Two of these end the forward travel of a 5.6 kg portal that runs at 200 mm/s on two rails, and also hold the screw that pushes each front bearing stand forward to tension a belt. Take x = 0 on the left side of a 30 mm profile (outward is -x), y = 0 at the back of a rubber buffer 10 mm across and 3 mm thick, and z = 0 on the base: the profile's 6 mm slot is at z = 15, the rail's rib stands out 2.5 mm at z = 35 to 40, and the carriage, 12 mm proud of the profile from z = 31.5 to 48, arrives from +y and must stop at y = 3. The stand's rear face is at y = -17, where its cheek covers x = -17 to -5 on the right profile but -8 to +4 on the left; the motor can push with 34 N, and one shape should serve both sides.

A single milled aluminium block does both jobs. Its front part is 60 mm high and carries the buffer at z = 40, in the carriage's path. Behind it a tail only 28 mm high runs on under the carriage with 3.5 mm to spare. The tail lets the two M4 screws into the profile's slot stand 22 mm apart. A 34 N push acts 25 mm above them, which loads each by about 39 N up or down and 17 N along the slot, 42 N together; impact is still to be tested.

A relief 3 mm deep clears the rail's rib by 0.5 mm and leaves an 11 mm wide face for the buffer.

The jack screw sits at x = -6.5, the middle of the narrow band where the stand's cheek is found on both sides, so the two stops are identical. Its M4 thread runs through the full 15 mm of the block, and the block ends 2 mm short of the stand, so that there is a gap to jack across.

CAD program (CadQuery, mm):

```python
"""Y stop."""

import cadquery as cq

CLEARANCE = {3: 3.4, 4: 4.5, 5: 5.5, 6: 6.6, 8: 9.0}
COUNTERBORE = {3: 6.2, 4: 7.4, 5: 9.0, 6: 11.0, 8: 15.0}


class Zone:
    """A block or pocket by its limits."""

    def __init__(self, x, y, z):
        self.x, self.y, self.z = x, y, z


def span(width, middle=0):
    return (middle - width / 2, middle + width / 2)


def prism(zone):
    """The block that fills a zone."""
    low, high = zip(zone.x, zone.y, zone.z)
    size = [b - a for a, b in zip(low, high)]
    return cq.Workplane("XY").box(*size, centered=False).translate(low)


CARRIAGE_H = 18
CARRIAGE_W = 54
CARRIAGE_L = 60
SUPPORT_AXIS = 17
FAN_W = 40
BASE_W = 400
PROFILE = 30
AXLE_Y = 172.5
STAND = Zone((-32, 23), span(55), (2, 87))
GANTRY_Y = 76
FOOT = Zone((-CARRIAGE_W / 2, 34), span(CARRIAGE_L), (0, 27))
BEAM_Y = 62
SLIDE_Y = BEAM_Y - CARRIAGE_H
SLIDE_W = 60
UPRIGHT = Zone(span(SLIDE_W), (-13, 0), (0, 188))
SCREW_Y = UPRIGHT.y[0] - SUPPORT_AXIS
NUT_BLOCK = Zone(span(58), (-24, SUPPORT_AXIS - 1), (0, 30))  # carries the laser head; origin on the axis of the lead screw that moves it
HEAD_Y = SLIDE_Y + SCREW_Y + NUT_BLOCK.y[0]
BACK_T = 4
SINK_Y = -BACK_T - FAN_W / 2
BARREL_Y = 10
LENS_Y = SINK_Y + BARREL_Y
Y_BUFFER = 3
BED_MARGIN = 5  # the front stops end Y while the light still falls so far inside the bed's edge
Y_RANGE = (BED_MARGIN - BASE_W / 2 - HEAD_Y - LENS_Y, AXLE_Y + STAND.y[0] - Y_BUFFER - FOOT.y[1] - GANTRY_Y)
Y_STOP_Y = GANTRY_Y - CARRIAGE_L / 2 + Y_RANGE[0] - Y_BUFFER
JACK_GAP = 2
JACK_AT = (-6.5, 54)
Y_STOP = Zone((-14, 0), (STAND.y[1] - AXLE_Y + JACK_GAP - Y_STOP_Y, 22), (0, 60))  # origin on the profile's side, under the buffer's seat
Y_STOP_STEP = Zone(Y_STOP.x, (0, Y_STOP.y[1]), (PROFILE - 2, Y_STOP.z[1]))  # the carriage passes over its tail
Y_STOP_RELIEF = Zone((-3, 0), Y_STOP.y, (PROFILE + 2, PROFILE + 14))  # for the rail's rib
Y_STOP_SCREW_HOLES = [(y, 0) for y in span(22, sum(Y_STOP.y) / 2)]

screw_plane = cq.Plane(origin=(Y_STOP.x[0], 0, PROFILE / 2), xDir=(0, 1, 0), normal=(-1, 0, 0))

stop = prism(Y_STOP).cut(prism(Y_STOP_STEP)).cut(prism(Y_STOP_RELIEF))
stop = (
    stop.copyWorkplane(cq.Workplane(screw_plane))
    .pushPoints(Y_STOP_SCREW_HOLES)
    .cboreHole(CLEARANCE[4], COUNTERBORE[4], 6.5)
)
jack_hole = (
    cq.Workplane("XZ", origin=(JACK_AT[0], 0, JACK_AT[1]))
    .circle(4 / 2)
    .extrude(-Y_STOP.y[0])
)

result = stop.cut(jack_hole)
```
